Two upright guides form the fixed stage of a stacker's mast; design one, for 300 a year.

Heights count from the top of the steel base plate, on which it stands. Sideways, count outward from the back of the moving stage. Two rollers, 81.5 mm in diameter and 30 mm wide, occupy 6 to 36 mm outward. Beside them a plastic pad with its face at 44.8 mm takes the side push; it stands on 1 mm of shims, which can be changed to anything from 0 to 2 mm. The moving stage needs 5 mm of free gap.

The rollers' axes stand at 45 and 445 mm when lowered and rise 800 mm. With the rated load they press fore and aft with 13 kN each, in opposite directions. In that direction there is room for 85 mm in front of the rollers' axis and 63 mm behind it. Ties and straps are welded to the outside.

The rollers push both ways, so they need a track in front and behind, joined by a web for the pad: a channel. I use S355 mast section, 110 × 54 × 14 mm, sawn to length and welded to the base plate, with nothing to drill.

Inside it measures 82 mm, which gives the rollers 0.5 mm of play. The flanges start 5 mm out from the moving stage and the web's face lies at 45 mm, so the pad has 0.2 mm. Rolling and welding can shift the web by more than that; the pad's shims make up 1 mm either way.

The 14 mm wall comes from the flange. A roller presses 24 mm from the web; spread over some 60 mm of length, that is 13,000 × 24 / (60 × 14² / 6) = 159 MPa.

At full lift the upper roller's rim reaches 1245 + 41 = 1286 mm, so the length is 1290 mm.

The model, in CadQuery:

```python
"""Outer channel.

z = 0 is the top of the base plate; BASE_TOP and OUTER_TOP count from the floor.
y = 0 is the web's outer face, 59 mm out from the moving stage, and y runs inward.
"""

import cadquery as cq

BASE_TOP = 85
CHANNEL_W, CHANNEL_H, CHANNEL_T = 110, 54, 14  # a roller presses with 13.3 kN: 680 MPa on its track, 160 MPa in the flange
OUTER_TOP = 1375


def channel(length):
    """A mast channel, standing on z = 0, its back on y = 0 and its flanges toward +y."""
    half = CHANNEL_W / 2
    return (
        cq.Workplane("XY")
        .polyline(
            [
                (-half, 0),
                (half, 0),
                (half, CHANNEL_H),
                (half - CHANNEL_T, CHANNEL_H),
                (half - CHANNEL_T, CHANNEL_T),
                (CHANNEL_T - half, CHANNEL_T),
                (CHANNEL_T - half, CHANNEL_H),
                (-half, CHANNEL_H),
            ]
        )
        .close()
        .extrude(length)
    )


result = channel(OUTER_TOP - BASE_TOP)
```
